- Job: one horizontal row of a basket wall, which ties the uprights into a hoop and closes the gaps between them.
- Uprights: 24, one every 15°, flat, 12 mm wide and 1.8 mm thick. Their inner faces are 85.6 mm from the axis.
- The row passes outside one upright and inside the next, all the way round.
- Height: two of these rows share 28 mm, including a gap above each so that the wood can swell.
- Both ends must be hidden and held without glue, and no end may catch a finger or a napkin.
- Load: light outward pressure from the contents.
- Indoors, with seasonal damp and drying.
- Woven by hand; 20,000 a year.

The strip has to be bent in and out past 24 uprights by hand, so it is maple veneer only 0.8 mm thick, woven damp. Its bends have radii of 14 mm outside an upright and 35 mm inside. The tighter one is over 17 thicknesses, which suits damp veneer.

Two rows in 28 mm give a width of 13.5 mm and a 0.5 mm gap for each.

The strip starts on the outside of one upright, goes round, and is woven on over its own start past four uprights, about 80 mm. The start lies between its upright and the second layer. The finish ends inside an upright, trapped between that upright and the first layer. Friction holds both ends, and neither is exposed.

Between uprights the strip runs straight and taut from edge to edge. As it tries to straighten, it presses on those edges and grips them.

CAD program (FreeCAD, mm):

```python
"""Weaver."""

import FreeCAD as App
import Part
from FreeCAD import Vector
from math import asin, cos, degrees, radians, sin, tan

FLOOR_D = 176
NOTCH_DEPTH = 2.4
UPRIGHTS = 24
PITCH = 360 / UPRIGHTS
UPRIGHT_W = 12
UPRIGHT_T, RED_T = 1.2, 0.6
WALL_T = UPRIGHT_T + RED_T
WALL_IN = FLOOR_D / 2 - NOTCH_DEPTH
LAP_GAP = 0.05
WEAVER_W = 13.5
WEAVER_T = 0.8
WEAVE_PINCH = 0.1  # a row is drawn this far into the edges of the uprights that it presses on
CREST_R, TROUGH_R = 14, 35  # bends outside and inside an upright
WEAVER_LAP = 4  # uprights past which a row is woven double


def turned(v, angle):
    """A vector turned about Z."""
    a = radians(angle)
    return Vector(v.x * cos(a) - v.y * sin(a), v.x * sin(a) + v.y * cos(a), 0)


def polar(r, angle):
    return turned(Vector(r, 0, 0), angle)


def crossing(a, b):
    """Where two lines meet, each given as a point and a direction."""
    (p, u), (q, v) = a, b
    return p + u * ((q - p).cross(v).z / u.cross(v).z)


def weaver_span(k):
    """A row's way from upright k to the next, taut over their edges. In the lap it is the inner of two layers, and a turn later the outer."""
    side = -1 if k % 2 else 1  # outside the even uprights
    middle, reach = WALL_IN + WALL_T / 2, side * (WALL_T / 2 - WEAVE_PINCH)
    leaves = turned(Vector(middle + reach, UPRIGHT_W / 2, 0), k * PITCH)
    meets = turned(Vector(middle - reach, -UPRIGHT_W / 2, 0), (k + 1) * PITCH)
    layer = -1 if k < WEAVER_LAP else 1 if k >= UPRIGHTS - 1 else 0
    shift, gap = layer * (WEAVER_T + LAP_GAP) / 2, meets - leaves
    way = turned(gap * (1 / gap.Length), side * degrees(asin((WEAVER_T + 2 * abs(shift)) / gap.Length)))
    return leaves + gap * 0.5 + turned(way, -90) * shift, way


def weaver_side(offset):
    """Edges of a row's side, offset to the left of its centre line. It starts on the outside of the upright on +X, goes round, and is woven on over its start.
    Each end is trapped between an upright and the other layer."""
    spans = [weaver_span(k) for k in range(-1, UPRIGHTS + WEAVER_LAP)]
    waves = [crossing(a, b) for a, b in zip(spans, spans[1:])]
    first_edge, last_edge = polar(UPRIGHT_W / 2, -90), polar(UPRIGHT_W / 2, (WEAVER_LAP - 1) * PITCH + 90)
    start = crossing(spans[0], (first_edge, turned(first_edge, 90)))
    end = crossing(spans[-1], (last_edge, turned(last_edge, 90)))

    points = [start, *waves, end]
    bends = [CREST_R, TROUGH_R] * (len(waves) // 2)
    edges = []
    at = start + turned(spans[0][1], 90) * offset
    for before, wave, after, r in zip(points, points[1:], points[2:], bends):
        back, onward = (before - wave).normalize(), (after - wave).normalize()
        half = back.getAngle(onward) / 2
        setback = r / tan(half)
        inward, along = (back + onward).normalize(), (onward - back).normalize()
        bend_start = wave + back * setback + turned(back, -90) * offset
        bend_middle = wave + inward * (r / sin(half) - r) + turned(along, 90) * offset
        bend_end = wave + onward * setback + turned(onward, 90) * offset
        edges.append(Part.LineSegment(at, bend_start).toShape())
        edges.append(Part.Arc(bend_start, bend_middle, bend_end).toShape())
        at = bend_end
    edges.append(Part.LineSegment(at, end + turned(spans[-1][1], 90) * offset).toShape())
    return edges


thickness = WEAVER_T
width = WEAVER_W

left, right = weaver_side(thickness / 2), weaver_side(-thickness / 2)
first_end = Part.LineSegment(right[0].Vertexes[0].Point, left[0].Vertexes[0].Point).toShape()
last_end = Part.LineSegment(left[-1].Vertexes[-1].Point, right[-1].Vertexes[-1].Point).toShape()
outline = Part.Wire([*left, last_end, *reversed(right), first_end])
outline.translate(Vector(0, 0, -width / 2))
strip = Part.Face(outline).extrude(Vector(0, 0, width))

result = strip
Part.show(result)
```
